Between a bath's head plate at up to 200 °C and the electronics above it, this part carries a 1.5 kg pump motor (0.37 N·m), heater and sensors, passes little heat up, and lets the head's cooling air out. From the pump's axis and the plate's top (x right, y back, mm), the plate has 8.2 x 1.7 slots at (±85.4, -62/58); the motor's face is 36 up, with a 17.6 boss reaching 8 down and three M4 screws on a 48 radius at 67°, 187° and 307°. Sleeves with M10 necks end 28 up at (48, ±29), (-63, -25) and (-63, 12); a 5 bulb passes at (54.4, 0), a 22 duct at (67, 80). A pressed-in M4 earth stud for the head and its motor stands at (75, 18). A hot port bracket, 76 wide about x -12 and 24 high, ends at y 98; a cover is screwed on at the sides (y -34/86, 19.5 up), a rear panel at (±75, 98), 13.5 up; 2,000 yearly.

Heat must find a poor path upwards, yet the motor needs a firm seat. I bend a shallow, upturned tray from 1.52 mm stainless 304, which conducts heat badly for a metal and welds to the plate.

- **Feet:** only four touch the plate, each 14 mm wide: 56 mm of a 695 mm outline. Their 8 mm tabs locate them in the slots.
- **Walls:** they end 4 mm above the plate at sides and rear, and 1 mm at the front. Air leaves under them and through 32 slots of 22 x 4 mm in the top.
- **Motor:** an 18 mm hole centres its boss within 0.2 mm. Three pressed-in standoffs, 8 mm high, carry it.
- **Heater and sensors:** 10.4 mm holes take the M10 necks, with the sleeves' shoulders against the underside.
- **Rear notch:** 82 mm wide, so the hot bracket has 3 mm of air on each side.
- **Cover and rear panel:** holes in the walls take pressed-in M3 and M4 nuts.

The model, in build123d:

```python
"""Plinth. It meets the hot head plate at four feet only; the head's air leaves through it and under its walls.

The pump's axis stands at x 0, y 334, and the plate's top lies at z 522.52.
"""

import math
from build123d import *

SHEET = 1.21
THICK = 1.52
M3_CLINCH = 4.2
M4_CLINCH = 5.4
M4_STANDOFF = 7.1
STANDOFF_L = 8
DECK_Z = 520
FOOT_H = 20
STOP_T = 1
PLATE_Z = DECK_Z + STOP_T
PLINTH_W, PLINTH_FRONT = 172.4, 257
PLINTH_REAR, PLINTH_Z, PLINTH_GAP, PLINTH_FOOT, PLINTH_TAB, PLINTH_FOOT_YS = 432, 552, 4, 14, 8, (272, 392)
BRACKET_W = 76
DUCT_AT = (67, 414)
DUCT_HOLE = 23.5
COVER_SEAT = 2.5
PUMP_Y = 334
MOTOR_EARS = 48
PURGE_X = -12
PORT_Z = 536
HEATER_R = 48
HEATER_LEG = 29
FLOAT_AT = (-63, -25)
PROBE_AT = (-63, 12)
BULB_X = 54.4
BULB_HOLE = 6
GLANDS = [(HEATER_R, -HEATER_LEG), (HEATER_R, HEATER_LEG), FLOAT_AT, PROBE_AT]
MOTOR_Z = PLINTH_Z - THICK + STANDOFF_L
CHASSIS_W = 165.4
INLET_X = 72
X, Y, Z = Vector(1, 0, 0), Vector(0, 1, 0), Vector(0, 0, 1)
BOTH, CUT = (-1, 1), Mode.SUBTRACT
ON, UNDER, FROM_X_AXIS = (Align.CENTER, Align.CENTER, Align.MIN), (Align.CENTER, Align.CENTER, Align.MAX), (Align.CENTER, Align.MIN)


def facing(way, x, y, z):
    """A place whose z axis points that way."""
    return Plane((x, y, z), x_dir=Y if abs(way.X) else X, z_dir=way).location


EARTHS = [Pos(INLET_X, 398, FOOT_H), Pos(-12, 412, FOOT_H), Pos(75, 352, PLINTH_Z - THICK)]  # earth studs; only the last, the head's, is in this part
PLINTH_FEET = [Pos(s * (PLINTH_W - THICK) / 2, y) for s in BOTH for y in PLINTH_FOOT_YS]
CHASSIS_SCREWS = [facing(Y, s * 75, PLINTH_REAR + SHEET, PORT_Z) for s in BOTH]
COVER_SCREWS = [facing(s * X, s * (w / 2 + COVER_SEAT), y, z) for w, y, z in ((PLINTH_W, 300, 542), (PLINTH_W, 420, 542), (CHASSIS_W, 405, 644)) for s in BOTH]
MOTOR_SCREWS = [Pos(0, PUMP_Y, MOTOR_Z + 3) * at for at in PolarLocations(MOTOR_EARS, 3, 67)]


def holes(places, d, reach=5):
    with Locations(*places):
        Cylinder(d / 2, 2 * reach, mode=CUT)


def flange(length, t, height=0, leg=None, angle=90):
    """A bend of radius t that starts on the x axis and rises toward +y, to a height or into the outline leg."""
    with BuildPart() as bent:
        with BuildSketch(Plane.XZ):
            Rectangle(length, t, align=FROM_X_AXIS)
        revolve(axis=Axis((0, 0, 2 * t), X), revolution_arc=angle)
        with BuildSketch(Pos(0, 0, 2 * t) * Rot(angle, 0, 0) * Pos(0, 0, -2 * t)):
            add(leg) if leg else Rectangle(length, height - 2 * t, align=FROM_X_AXIS)
        extrude(amount=t)
    return bent.part


def tray(w, d, t, left=0, right=0, front=0, back=0):
    """A sheet on z = 0 with flanges of these heights; w and d are taken over the flanges."""
    x0, x1, y0, y1 = (edge - math.copysign(2 * t, edge) * bool(h) for edge, h in ((-w / 2, left), (w / 2, right), (-d / 2, front), (d / 2, back)))
    x, y = (x0 + x1) / 2, (y0 + y1) / 2
    with BuildPart() as sheet:
        with Locations((x, y)):
            Box(x1 - x0, y1 - y0, t, align=ON)
        for height, at, turn, length in ((left, (x0, y), 90, y1 - y0), (right, (x1, y), -90, y1 - y0), (front, (x, y0), 180, x1 - x0), (back, (x, y1), 0, x1 - x0)):
            if height:
                add(Pos(*at) * Rot(0, 0, turn) * flange(length, t, height))
    return sheet.part


high = PLINTH_Z - PLATE_Z - THICK
with BuildPart() as plinth:
    add(facing(-Z, 0, (PLINTH_FRONT + PLINTH_REAR) / 2, PLINTH_Z) * tray(PLINTH_W, PLINTH_REAR - PLINTH_FRONT, THICK, *[high - PLINTH_GAP] * 3, high - 1))
    with Locations((0, 0, PLATE_Z + THICK)), Locations(*PLINTH_FEET):
        Box(THICK, PLINTH_FOOT, PLINTH_GAP, align=ON)
        Box(THICK, PLINTH_TAB, THICK, align=UNDER)
    with Locations((PURGE_X, PLINTH_REAR, PLINTH_Z)):
        Box(BRACKET_W + 6, 10, 2 * high, mode=CUT)
    with BuildSketch(Plane.XY.offset(PLINTH_Z)):  # air slots
        for y, count in ((PLINTH_FRONT + 19, 19), (PUMP_Y + 63, 13)):
            with Locations((0, y)), GridLocations(8, 0, count, 1):
                SlotOverall(22, 4, rotation=90)
    extrude(amount=-THICK, mode=CUT)
    holes(COVER_SCREWS, M3_CLINCH)
    holes(CHASSIS_SCREWS, M4_CLINCH)
    holes(MOTOR_SCREWS, M4_STANDOFF, 12)
    holes([(*DUCT_AT, PLINTH_Z)], DUCT_HOLE)
    holes(EARTHS[2:], 4)
    with Locations((0, PUMP_Y, PLINTH_Z)):
        holes([(0, 0)], 18)
        holes(GLANDS, 10.4)
        holes([(BULB_X, 0)], BULB_HOLE)

result = plinth.part
```
